Background: the tank of a spraying drone is moulded hollow from HDPE, which can't form an accurate thread. The filler needs one.

Required:
- It joins the tank's flat top, 4 mm thick, at a round 90 mm opening, tight for life against crop chemicals.
- It takes a screw cap with an M100 × 3 thread. When shut, the cap's skirt reaches 18.4 mm below the neck's rim.
- The cap's flat gasket, 101 mm outside and 84 mm inside, seals on the rim.
- A bought strainer basket, 83 mm wide, hangs in the neck. Its rim is 88 mm across and 1 mm thick, and must not hold the gasket off.
- Opened and shut with wet gloves at every filling.
- 150 a year, so no mould.

Only HDPE welds to HDPE, so the neck is HDPE too, turned from thick tube and spin-welded. Its 108 mm flange, 2.5 mm thick, gives the weld a broad ring. A spigot as long as the tank's wall centres it in the 90 mm opening.

The neck is 23 mm high. With the cap shut, its skirt stops 4.6 mm above the tank and so 2.1 mm above the flange; the gasket always closes first. A relief below the thread lets the threading tool run out, and a 1 mm chamfer at the top helps the cap to start.

The bore is 84 mm, which passes the basket. At the rim a step 1 mm deep and 88.6 mm wide sinks the strainer's rim flush, so the gasket lies flat on the neck outside it. Behind the thread's root the wall is still almost 4 mm there, stiff enough to stay round.

The part in CadQuery (millimetres):

```python
"""Filler neck."""

import cadquery as cq

EDGE = 0.5  # lead-in chamfers
TANK_T = 4
NECK_ROWS = [(372, -238, 20), (524, -342, 26), (558, -342, 44), (568, -332, 50)]  # sections of the tank below this neck, in the drone's coordinates: z, front, corner radius; the last is the tank's flat top
FILLER_THREAD = (100, 3)
FILLER_Z = 591
FILLER_BORE = 84
FITTING_FLANGE, FITTING_SPIGOT, FITTING_RELIEF = (4, 2.5), 3, (0.66, 1.5)  # width and thickness; wall; depth and length in pitches
FILLER_FITTING = (FILLER_THREAD, FILLER_BORE, FILLER_Z - NECK_ROWS[-1][0])
STRAINER_T, STRAINER_RIM, STRAINER_PLAY = 1, 2, 0.3  # its rim lies sunk in the neck, inside the gasket's seat


def fitting_sizes(thread, bore):
    """The radii of a neck's flange, thread relief and spigot, and the height at which its thread begins."""
    d, pitch = thread
    return d / 2 + FITTING_FLANGE[0], d / 2 - FITTING_RELIEF[0] * pitch, bore / 2 + FITTING_SPIGOT, FITTING_FLANGE[1] + FITTING_RELIEF[1] * pitch


def strainer_seat(bore, height):
    r = bore / 2 + STRAINER_RIM + STRAINER_PLAY
    return [(r, height), (r, height - STRAINER_T), (bore / 2, height - STRAINER_T)]


def tank_fitting(thread, bore, height):
    """A threaded neck, whose flange is spin-welded to the wall at z = 0."""
    r, thick, (flange, relief, spigot, start) = thread[0] / 2, FITTING_FLANGE[1], fitting_sizes(thread, bore)
    return (
        cq.Workplane("XZ")
        .polyline([(bore / 2, -TANK_T), (spigot - EDGE, -TANK_T), (spigot, EDGE - TANK_T), (spigot, 0), (flange, 0), (flange, thick), (relief, thick), (relief, start), (r, start),
                   (r, height - 2 * EDGE), (r - 2 * EDGE, height), *strainer_seat(bore, height)])
        .close()
        .revolve(360, (0, 0, 0), (0, 1, 0))
    )


result = tank_fitting(*FILLER_FITTING)
```
